The coil of a mains electromagnet needs a former that insulates it from the core. 1,500 a year.

Working from the middle of the core's centre leg: the leg is 11 mm high and 20 mm wide, with a window 12 mm high above and below it and 32.5 mm deep. To the sides there is room for 45 mm overall. The winding is 4,600 turns of 0.19 mm enamelled wire, which takes about 210 mm² of section on each side of the leg. Its start lies at the bottom of the layers and has to come out on one flank without crossing them. The coil runs at 220 V, gives off about 4 W, sits beside a 130 °C thermal fuse and is later cast in resin.

Mains voltage and a 130 °C fuse next door ask for a flame-retardant plastic that keeps its shape when hot: PBT with 30 % glass, V0 grade, injection moulded.

The eye is 11.6 x 20.6 mm, 0.3 mm clear of the leg on each side, and opens by half a degree from the middle to both ends as draft. The tube's wall is 0.9 mm in the middle and 0.8 mm at the ends, and the flanges are 0.8 mm at the rim, close enough to fill and cool evenly.

At 30 mm long it leaves 28.1 mm for wire, and 7.5 mm of build gives 211 mm². The flanges stand 2 mm higher than the winding so that the outer turns can't slip off. They measure 32.4 x 41.4 mm, which leaves 1.3 mm to the outer legs. A 4 mm slot runs from tube to rim in both flanges, so the winding's start leaves clear of the layers at either end.

The part in CadQuery (millimetres):

```python
"""Bobbin, from the middle of its own length: Z runs along the core's leg, X up its height and Y across its width."""

import math

import cadquery as cq

LEG = 5.5
CORE_WINDOW = 12
STACK = 20
BOBBIN_L, BOBBIN_WALL, BOBBIN_PLAY, BOBBIN_DRAFT, LEAD_SLOT = 30, 0.9, 0.3, 0.5, 4
FLANGE_T = 0.8
FLANGE_TAPER = 0.15
FLANGE_RIM = 2
COIL_BUILD = 7.5
EYE = (2 * (LEG + BOBBIN_PLAY), STACK + 2 * BOBBIN_PLAY)


def round_eye(build):
    """The outline that lies so far outside the bobbin's tube."""
    r = BOBBIN_WALL + build
    return cq.Sketch().rect(EYE[0] + 2 * r, EYE[1] + 2 * r).vertices().fillet(r)


def lead_slot():
    """The room in a flange through which the winding's start leaves, clear of the layers."""
    height = FLANGE_T + FLANGE_TAPER
    return (
        cq.Workplane("XY")
        .box(LEAD_SLOT, CORE_WINDOW, height, centered=(True, False, False))
        .translate((0, -EYE[1] / 2 - BOBBIN_WALL - CORE_WINDOW, BOBBIN_L / 2 - height))
    )


inner = BOBBIN_L / 2 - FLANGE_T
tube, rim = round_eye(0), round_eye(COIL_BUILD + FLANGE_RIM)

taper = (
    cq.Workplane("XY", origin=(0, 0, inner - FLANGE_TAPER))
    .placeSketch(tube, rim.moved(cq.Location(cq.Vector(0, 0, FLANGE_TAPER))))
    .loft()
)
flange = cq.Workplane("XY", origin=(0, 0, inner)).placeSketch(rim).extrude(FLANGE_T)

# the eye's cutter runs on past the flange
eye_h = BOBBIN_L / 2 + 1
draft = eye_h * math.tan(math.radians(BOBBIN_DRAFT))
eye = (
    cq.Workplane("XY")
    .rect(*EYE)
    .workplane(offset=eye_h)
    .rect(EYE[0] + 2 * draft, EYE[1] + 2 * draft)
    .loft(ruled=True)
)

bobbin = (
    cq.Workplane("XY")
    .placeSketch(tube)
    .extrude(inner - FLANGE_TAPER)
    .union(taper)
    .union(flange)
    .cut(eye)
    .cut(lead_slot())
    .mirror("XY", union=True)
)

result = bobbin
```
